Before a fitter pins a robot's swing axis at zero, he turns the arm there by eye. This part, on the turning half, is his sight; he lines it up with a mark scribed on the fixed half below.

- It sits on an upright painted iron face with two M4 threads, 26 mm apart.
- From the middle between the threads, the face runs 16 mm down and 17 mm up.
- The upright swing axis is 280 mm to the left of that middle and 62 mm behind the face, so the sight swings almost square to the face.
- The mark goes on top of a fixed steel block, 55 mm below the threads. Straight below the middle the block has an open slot; its top is solid from 14 to 33 mm to the right of the middle.
- Fixed pieces pass underneath, up to 37 mm below the threads, and must not be touched.
- The sight must reach below the iron's lower edge and be clear to within 1 mm or so.
- No load but a knock from a sleeve; dusty plant air.
- Quantity: 500 a year.

The part only has to show one line, so a flat steel plate will do. It is 44 mm wide and 40 mm high. It hangs 31 mm below the screws, which brings its edge 15 mm under the iron and still leaves 6 mm over the fixed pieces.

The lower edge is straight. A V notch in it, with its point straight below the middle between the screws, would miss its purpose: the plate swings almost square to its face, so 1 mm of swing moves such a point sideways by only 62 / 287 = 0.2 mm. Read to 1 mm, it would leave the arm 4.6 mm off.

The fitter sights along the plate instead, from its right-hand end, with his eye where neither face shows. Its 1.5 mm edge follows the swing almost in full, and can be centred over a line to within 1 mm. That line is scribed on the block under this end, parallel to the iron face, while the pin is in.

DC01 sheet, 1.52 mm thick, is stiff enough over so short an overhang. Laser cutting makes outline and two 4.5 mm holes in one pass. The holes leave a little play for the screws. It can't shift the plate along its swing, as the iron face sets that. Powder coating keeps rust off, and the four outer corners are rounded.

The part in build123d (millimetres):

```python
"""Zero plate.

The origin lies on the swing axis, and z is up. The middle between the threads is at (-280, 62, 295), on an iron face that looks toward +Y.
"""

import math
from collections import namedtuple
from functools import cache
from build123d import *

WAY = {"+X": (1, 0, 0), "-X": (-1, 0, 0), "+Y": (0, 1, 0), "-Y": (0, -1, 0), "+Z": (0, 0, 1), "-Z": (0, 0, -1)}
Seat = namedtuple("Seat", "way floor d depth cored boss fit ramp", defaults=(0, 0, False, False))  # a round face or bore; a fit has a lead-in, or a ramp where an O-ring enters
Pad = namedtuple("Pad", "way corners depth")  # a face that reaches PAD_REACH beyond its corners
Channel = namedtuple("Channel", "way start end width depth under", defaults=(False,))  # a straight slot, open at both ends, by the middle of its floor; under: the foot of a T-slot
Holes = namedtuple("Holes", "way mouths d depth thread head reamed pitch", defaults=(0, None, False, None))  # head: counterbore, d and depth
Sheet = namedtuple("Sheet", "way level t outline windows flanges radius", defaults=((), (), 0))  # flanges fold toward way


def ring(way, centre, pcd, count, start=None):
    """Points on a bolt circle; half a pitch off the first axis unless start is given."""
    first = 180 / count if start is None else start
    return [polar(way, centre, pcd / 2, first + 360 * k / count) for k in range(count)]


def polar(way, centre, radius, angle):
    u, v = radius * math.cos(math.radians(angle)), radius * math.sin(math.radians(angle))
    return tuple(c + s for c, s in zip(centre, {"X": (0, u, v), "Y": (u, 0, v), "Z": (u, v, 0)}[way[-1]]))


def oblong(u0, u1, v0, v1, corner=0):
    return [(u0, v0, corner), (u1, v0, corner), (u1, v1, corner), (u0, v1, corner)]


PITCH = {3: 0.5, 4: 0.7, 5: 0.8, 6: 1, 8: 1.25, 10: 1.5, 12: 1.75, 16: 2, 20: 2.5, 24: 3}
CLEAR = {3: 3.4, 4: 4.5, 5: 5.5, 6: 6.6, 8: 9, 10: 11, 12: 13.5, 16: 17.5, 20: 22, 24: 26}  # ISO 273
LEAD_IN = 0.5
PAD_REACH = 25
RAMP, RAMP_ANGLE = 2.5, 20  # length, and degrees
SHELF = [(-324, 62, 20), (-326, 0), (-321, -170, 40), (-205, -325, 30), (-88, -325, 20), (-78, 0), (-82, 62)]
ZERO_PLATE = Sheet("+Y", SHELF[0][1], 1.52, oblong(258, 302, 264, 304, 2))  # by -x and z; the end at x = -302 is the sight
ZERO_PLATE_SCREWS = ring("Y", (-280, ZERO_PLATE.level, 295), 26, 2, 0)
ZERO_PLATE_CUTS = [Holes("-Y", ZERO_PLATE_SCREWS, CLEAR[4], ZERO_PLATE.t)]


def toward(way, at=(0, 0, 0), turn=0):
    """A place whose z points that way."""
    return Location(Plane(at, (0, 1, 0) if "X" in way else (1, 0, 0), WAY[way])) * Rot(0, 0, turn)


def side(way, offset=0):
    """The sketch plane that looks that way; on upright ones z is up."""
    across = {"+X": "+Y", "-X": "-Y", "+Y": "-X"}.get(way, "+X")
    return Plane(tuple(abs(w) * offset for w in WAY[way]), WAY[across], WAY[way])


def closed(runs):
    """A face from runs of points (one: a corner, three: an arc), joined by lines."""
    edges = []
    for run, after in zip(runs, runs[1:] + runs[:1]):
        if len(run) == 3:
            edges.append(Edge.make_three_point_arc(*run))
        if (run[-1] - after[0]).length > 1e-6:
            edges.append(Edge.make_line(run[-1], after[0]))
    return Face(Wire(edges))


def outline(corners):
    """A polygon; a third number rounds that corner."""
    runs = []
    for before, corner, after in zip(corners[-1:] + corners[:-1], corners, corners[1:] + corners[:1]):
        p, radius = Vector(corner[:2]), corner[2] if len(corner) > 2 else 0
        if not radius:
            runs.append([p])
            continue
        a, b = (Vector(before[:2]) - p).normalized(), (Vector(after[:2]) - p).normalized()
        half = math.acos(a.dot(b)) / 2
        runs.append([p + a * radius / math.tan(half), p + (a + b).normalized() * (radius / math.sin(half) - radius), p + b * radius / math.tan(half)])
    return closed(runs)


def spin(profile, place=Location(), mode=Mode.ADD):
    """Revolves corners (radius, z) about the z of a place."""
    return revolve(place * (Plane.XZ * outline(profile)), Axis(place), mode=mode)


def hole_profile(holes):
    """Half the section of a hole, down from its mouth."""
    r, (head, sunk) = holes.d / 2, holes.head or (0, 0)
    corners = [(0, 0), (head / 2, 0), (head / 2, -sunk), (r, -sunk)] if head else [(0, 0), (r, 0)]
    if 0 < holes.thread < holes.depth:
        core = tap_drill(holes) / 2
        return corners + [(r, -holes.thread), (core, -holes.thread), (core, -holes.depth), (0, -holes.depth)]
    return corners + [(r, -holes.depth), (0, -holes.depth)]


def tap_drill(holes):
    return round(holes.d - (holes.pitch or PITCH[holes.d]) + 0.01, 1)


def seat_profile(seat):
    r, top, edge = seat.d / 2, seat.depth, LEAD_IN * seat.fit
    if seat.boss:
        boss = seat.boss / 2
        return [(boss, 0), (r, 0), (r, top), (boss - edge, top)] + [(boss, top - edge)] * seat.fit
    if seat.ramp:
        return [(0, 0), (r, 0), (r, top - RAMP), (r + RAMP * math.tan(math.radians(RAMP_ANGLE)), top), (0, top)]
    return [(0, 0), (r, 0)] + [(r, top - edge)] * seat.fit + [(r + edge, top), (0, top)]


def machine(cuts):
    """Takes faces, seats, slots and holes off the piece in hand."""
    for cut in cuts:
        if isinstance(cut, Seat):
            spin(seat_profile(cut), toward(cut.way, cut.floor), Mode.SUBTRACT)
        elif isinstance(cut, Pad):
            extrude(Face(Wire.make_polygon(cut.corners).offset_2d(PAD_REACH)), cut.depth + 0.5, WAY[cut.way], mode=Mode.SUBTRACT)
        elif isinstance(cut, Channel):
            run = Vector(cut.end) - Vector(cut.start)
            extrude(Plane(cut.start, run, WAY[cut.way]) * outline(oblong(0, run.length, -cut.width / 2, cut.width / 2)), cut.depth, WAY[cut.way], mode=Mode.SUBTRACT)
        else:
            drill = spin(hole_profile(cut), mode=Mode.PRIVATE)
            with Locations(*[toward(cut.way, mouth) for mouth in cut.mouths]):
                add(drill, mode=Mode.SUBTRACT)


def blank(corners, windows):
    return Face(outline(corners).outer_wire(), [outline(w).outer_wire() for w in windows])


def fold(sheet):
    """A sheet's base with its square bends and flanges."""
    plane = side(sheet.way, sheet.level)
    extrude(plane * blank(sheet.outline, sheet.windows), sheet.t, plane.z_dir)
    for flange in sheet.flanges:
        a, b, up = plane.from_local_coords(flange.start), plane.from_local_coords(flange.end), plane.z_dir
        along = (b - a).normalized()
        out, hinge = along.cross(up), a + up * (sheet.t + sheet.radius)
        revolve(Face(Wire.make_polygon([a, b, b + up * sheet.t, a + up * sheet.t])), Axis(hinge, -along), 90)
        extrude(Plane(hinge + out * sheet.radius, along, out) * blank(flange.outline, flange.windows), sheet.t, out)


def from_sheet(sheet, cuts=()):
    with BuildPart() as piece:
        fold(sheet)
        machine(cuts)
    return piece.part


@cache
def make_zero_plate():
    return from_sheet(ZERO_PLATE, ZERO_PLATE_CUTS)


result = make_zero_plate()
```
